A camera gantry for indoor studios stands on six feet, and this piece joins everything that meets at one of them, with up to 500 N coming up through it. Measured from the levelling screw's axis and the floor: the levelling foot is an M8 stud on a 40 mm pad, its 10 mm hexagon ending 19 mm up; a 25 × 8 leg starts 46 mm inwards with its top 46 mm up, and has a 9 mm hole at 66 mm for a castor's M8 × 18 stem from below and a 6.6 mm hole at 92 mm; a strut climbing inwards at 60° or 75° ends in a rod end (bore 8, ball 12 wide, eye 24) centred 40 mm inwards and 70 mm up. The castor hangs 1 mm off the floor, and the foot must wind up until the castor carries the load; 360 are needed a year.

Three things meet here at different heights, so I mill one 36 mm wide block of 6061-T6; 360 a year don't repay a casting pattern.

- **Leg:** a channel 25.2 wide and 8 deep in the underside stops the leg from turning. The castor's stem is also its first screw, into M8; an M6 thread at 92 mm takes the second. Both have 11 mm of metal.
- **Strut:** a fork 12.2 wide takes the 12 mm ball. Each cheek is 11.9 thick, one drilled 9 mm and the other tapped M8, so the pivot screw needs no nut. The slot's floor clears the eye by 1 mm, and its inner end is open for the strut.
- **Levelling foot:** the M8 thread is about 36 mm long. Below it, a recess 13 across and 7 deep swallows the hexagon, so the foot winds up 9 mm and the castor takes over after 1 mm.

The top slopes from the fork down to the nose.

The model, in build123d:

```python
"""Foot bracket."""

from collections import namedtuple
from build123d import *

UP = (0, 0, 1)
FRONT = (0, -1, 0)
BACK = (0, 1, 0)
Thread = namedtuple("Thread", "pitch core clear bore")
THREAD = {3: Thread(0.5, 2.5, 3.4, 6.5), 4: Thread(0.7, 3.3, 4.5, 8), 5: Thread(0.8, 4.2, 5.5, 9), 6: Thread(1, 5, 6.6, 11), 8: Thread(1.25, 6.8, 9, 15)}
LEAD_IN = 0.5
BASE_Z = 46
LEG_W, LEG_T, LEG_START = 25, 8, 46  # places on a leg are measured from its levelling screw
CASTOR_AT = 66
HEEL_SCREW_AT = 92
FOOT_W, FOOT_TIP, FOOT_HEEL, FOOT_SOLE, FOOT_NOSE, FOOT_BACK = 36, 21, 102, 21, 53, 61
FOOT_APEX, FOOT_PIVOT, FOOT_SLOT_Z = (-48, 90), (-40, 70), 57
PAD_RECESS = (13, 7)  # the levelling foot winds up into this to stand the lift on its castors
EYE_D = 24
BALL_W = 12
LEG_Z = BASE_Z - LEG_T
Bore = namedtuple("Bore", "kind d depth through head head_depth")


def outline(*corners):
    """A closed outline in the current sketch; a third number rounds that corner."""
    Polygon(*[corner[:2] for corner in corners], align=None)
    for x, y, *radius in corners:
        if radius:
            fillet(vertices().sort_by_distance((x, y, 0))[0], radius[0])


def rectangle(xs, ys, radius=0, mode=Mode.ADD):
    with Locations((sum(xs) / 2, sum(ys) / 2)):
        size = abs(xs[1] - xs[0]), abs(ys[1] - ys[0])
        RectangleRounded(*size, radius, mode=mode) if radius else Rectangle(*size, mode=mode)


def spot(point, way):
    return Location(Plane(origin=point, z_dir=way))


def turned(*profile):
    """A solid of revolution about z through (radius, z) points."""
    return Solid.revolve(Face(Wire.make_polygon([(r, 0, z) for r, z in profile])), 360, Axis.Z)


def drill(points, way, bore):
    """Cuts one kind of hole at each point; way leads into the metal."""
    r, start, end = bore.d / 2, bore.head / 2, [(0, bore.depth)]
    mouth = [(r, 0)]
    if bore.kind == "counterbored":
        mouth = [(start, 0), (start, bore.head_depth), (r, bore.head_depth)]
    elif bore.head:
        mouth = [(start, 0), (r, start - r)]
    if bore.kind == "tapped" and not bore.through:
        core, floor = THREAD[bore.d].core / 2, bore.depth + 3 * THREAD[bore.d].pitch
        end = [(core, bore.depth), (core, floor), (0, floor)]
    cutter = turned((0, 0), *mouth, (r, bore.depth), *end)
    add([spot(point, way) * cutter for point in points], mode=Mode.SUBTRACT)


def tapped(points, way, m, depth, through=False):
    drill(points, way, Bore("tapped", m, depth, through, 0, 0))


def clearance(points, way, m, depth, counterbore=0):
    drill(points, way, Bore("counterbored" if counterbore else "plain", THREAD[m].clear, depth, True, THREAD[m].bore * bool(counterbore), counterbore))


def rim(part, z):
    """The edges of the level faces at one height."""
    return part.faces().filter_by(Axis.Z).filter_by_position(Axis.Z, z - 0.01, z + 0.01).edges()


def lead_in(edges):
    chamfer(edges, LEAD_IN)


fork = BALL_W / 2 + 0.1
with BuildPart() as foot:
    with BuildSketch(Plane.XZ):
        outline((FOOT_TIP, FOOT_SOLE, 2), (FOOT_TIP, FOOT_NOSE, 5), (*FOOT_APEX, 12), (-FOOT_HEEL, FOOT_BACK, 5), (-FOOT_HEEL, LEG_Z),
                (-36, LEG_Z, 6), (-26, FOOT_SOLE, 4))
    extrude(amount=FOOT_W / 2, both=True)
    with BuildSketch(Plane.XY.offset(FOOT_SLOT_Z)):  # fork for the rod end
        rectangle((-FOOT_HEEL - 20, FOOT_PIVOT[0] + EYE_D / 2 + 6), (-fork, fork), 5.5)
    extrude(amount=FOOT_APEX[1], mode=Mode.SUBTRACT)
    with BuildSketch(Plane.XY.offset(BASE_Z)):  # channel that clocks the leg
        rectangle((-FOOT_HEEL - 20, 6 - LEG_START), (-LEG_W / 2 - 0.1, LEG_W / 2 + 0.1), 5.5)
    extrude(amount=-LEG_T, mode=Mode.SUBTRACT)
    lead_in(rim(foot, LEG_Z).filter_by(lambda edge: edge.center().X > -FOOT_HEEL and abs(edge.center().Y) < LEG_W / 2 + 1 and edge.center().X < 6.1 - LEG_START))
    drill([(0, 0, FOOT_SOLE)], UP, Bore("counterbore", *PAD_RECESS, False, 0, 0))
    tapped([(0, 0, FOOT_SOLE + PAD_RECESS[1])], UP, 8, FOOT_NOSE + 14 - FOOT_SOLE - PAD_RECESS[1], through=True)
    tapped([(-CASTOR_AT, 0, BASE_Z)], UP, 8, FOOT_SLOT_Z - BASE_Z, through=True)
    tapped([(-HEEL_SCREW_AT, 0, BASE_Z)], UP, 6, FOOT_SLOT_Z - BASE_Z, through=True)
    clearance([(FOOT_PIVOT[0], FOOT_W / 2, FOOT_PIVOT[1])], FRONT, 8, FOOT_W / 2 - fork)
    tapped([(FOOT_PIVOT[0], -FOOT_W / 2, FOOT_PIVOT[1])], BACK, 8, FOOT_W / 2 - fork, through=True)

result = foot.part
```
